This is the common ground conductor of a wall-mounted bonding point in a telecom room. Take the centre of its back face as datum, x along the bar and y across it.

- It rests on two insulating posts at x = ±107.95 mm, y = 0. Their ends are 26 mm across, widening to about 27 mm at 7 mm behind the bar.
- A 3/8 in bolt, 19.05 mm long, holds it to each post over a lock washer 2.4 mm thick and 17.3 mm across. The bolt must enter the post by at least 9.5 mm.
- It takes at least seven two-hole lugs, set across the bar: 1/4 in bolts on 15.88 mm centres. Lugs are up to 20 mm wide, one of them 24 mm. Nuts behind are 12.8 mm over corners.
- The largest conductor is 3/0 AWG (85 mm²). Fault current only.
- TIA-607: at least 6.35 mm thick and 50.8 mm wide.
- Length up to 300 mm; a 450 N pull along y at any lug.
- Indoors, dry. 10,000 a year.

Copper suits the bolted contacts: aluminium would oxidise under the lugs. I take half-hard C11000 flat at the standard's minimum, 50.8 × 6.35 mm. With the washer, that thickness leaves 10.3 mm of bolt in the post.

Eight pairs of 7.1 mm holes at 25.4 mm pitch give one spare seat and let the 24 mm lug sit beside a 20 mm one. The end pairs are 20.6 mm from the post axes, so a nut just clears the post. Beside the post's washer they take a lug 20.8 mm wide, so the wide lug belongs further in. The copper left through a pair of holes is 232 mm², 2.7 times the largest conductor.

The bar is 254 mm long, which leaves 13.9 mm of copper outside each 10.3 mm post hole. At this volume it is pierced and cropped from flat of finished width. Every hole is wider than the metal is thick and the webs between rows are 8.7 mm, so punches and die hold up. The long edges have a 0.4 mm radius.

The part in OpenSCAD (millimetres):

```openscad
// Busbar.

$fn = 96;

INCH = 25.4;
BAR_L = 10 * INCH;
BAR_W = 2 * INCH;
BAR_T = INCH / 4;
BAR_EDGE_R = 0.4;
LUG_HOLE_D = 9 / 32 * INCH;
LUG_SEATS = 8;
LUG_PITCH = INCH;
LUG_ROWS = 5 / 8 * INCH;
POST_SPAN = 8.5 * INCH;
BOLT_HOLE_D = 13 / 32 * INCH;  // for the 3/8 in bolts into the posts
POSTS = [[-POST_SPAN / 2, 0], [POST_SPAN / 2, 0]];
eps = 0.01;

module bar() {
    translate([-BAR_L / 2, 0, BAR_T / 2])
        rotate([90, 0, 90])
            linear_extrude(BAR_L)
                offset(r = BAR_EDGE_R)
                    square([BAR_W - 2 * BAR_EDGE_R, BAR_T - 2 * BAR_EDGE_R], center = true);
}

module hole(d) {
    translate([0, 0, -eps])
        cylinder(d = d, h = BAR_T + 2 * eps);
}

difference() {
    bar();

    for (i = [0 : LUG_SEATS - 1], side = [-1, 1])
        translate([(i - (LUG_SEATS - 1) / 2) * LUG_PITCH, side * LUG_ROWS / 2, 0])
            hole(LUG_HOLE_D);

    for (p = POSTS)
        translate(p)
            hole(BOLT_HOLE_D);
}
```
